- Houses and supports the coil spring that helps a prosthetic shin swing forward.
- Datum: the damper's lower pivot, z up along its rod.
- Above: the cylinder's open end is a 26 mm bore. An end cap closes it at z 44, and a snap ring's upper face lies at z 42.45. The 1.55 mm between them is free for this part, which must then pass the oil's force on the cap to the ring: up to 8.4 kN.
- Spring: 13.8 mm outside, lower end at z -39.5. It works between 81 and 37 mm long with up to 86 N. A disc of 14.3 mm presses on its top.
- A 12 mm rod plunges in from above by up to 43 mm at each step.
- The part swings 13° with the damper, between two posts 16.6 mm apart. The damper has 0.2 mm of side play each way.
- Behind the part, from z 28 to 38, a plate fixed to the cylinder has its flat face 8.1 mm from the part's axis.
- Room: down to z -42.
- Damp air. 1,500 a year.

Between a 13.8 mm spring and a 16.6 mm gap there is little room for a wall, so it has to be thin, straight and stiff. It is 7075-T6, drilled from the flange while the bar is still thick, then turned outside on a mandrel. A flat-bottomed cutter finishes the floor, since a drill's point, 4.4 mm long, would break through it. Last, the part is anodised, about 0.01 mm thick, and sealed, as bare 7075 pits in damp air and so thin a wall has little to lose. This adds about 0.005 mm to each face, which still leaves the flange 0.04 mm of the 1.55 mm between cap and ring.

The bore is 14.5 mm: the spring has 0.35 mm all round, enough to move but not to buckle, since it is about six times as long as it is wide. The outside is 15.9 mm, which leaves 0.35 mm to each post, or 0.15 mm when the damper's side play is used up, and 0.15 mm to the plate behind. That makes the wall 0.7 mm. The spring's 86 N stress it to under 3 MPa.

A flange 25.9 mm across and 1.5 mm thick fits between end cap and snap ring, so no thread is needed. It passes the cap's 8.4 kN to the ring in plain compression, at about 70 MPa. The floor is 1.5 mm thick, with a 3 mm hole that lets air in and out as the rod plunges. A 1 mm chamfer rounds off the lower end, where the part swings.

The model, in build123d:

```python
"""Spring tube. Sizes are as turned; anodising adds about 0.005 mm to each face."""

from build123d import *

BOND = 0.1  # off the flange's diameter, so that it slips into the bore
BORE_BOTTOM = 54
CAP_D = 26
CAP_T = 10
CUP_D, CUP_BORE, CUP_FLOOR, CUP_END, CUP_FLANGE, CUP_VENT = 15.9, 14.5, -39.5, -41, 1.5, 3
CUT = Mode.SUBTRACT


def half_section(*points):
    """Radii and heights of a turned shape."""
    with BuildSketch(Plane.XZ) as section:
        with BuildLine():
            Polyline(*dict.fromkeys(points), close=True)
        make_face()
    return section.sketch


def barrel(d, bottom, top, low=0, high=0):
    """A round length with its ends chamfered by low and high; a negative chamfer flares, as the mouth of a hole does."""
    r = d / 2
    with BuildPart() as part:
        revolve(half_section((0, bottom), (r - low, bottom), (r, bottom + abs(low)), (r, top - abs(high)), (r - high, top), (0, top)), Axis.Z)
    return part.part


top = BORE_BOTTOM - CAP_T
with BuildPart() as tube:
    add(barrel(CUP_D, CUP_END, top, 1))
    add(barrel(CAP_D - BOND, top - CUP_FLANGE, top))
    add(barrel(CUP_BORE, CUP_FLOOR, top), mode=CUT)
    Hole(CUP_VENT / 2)

result = tube.part
```
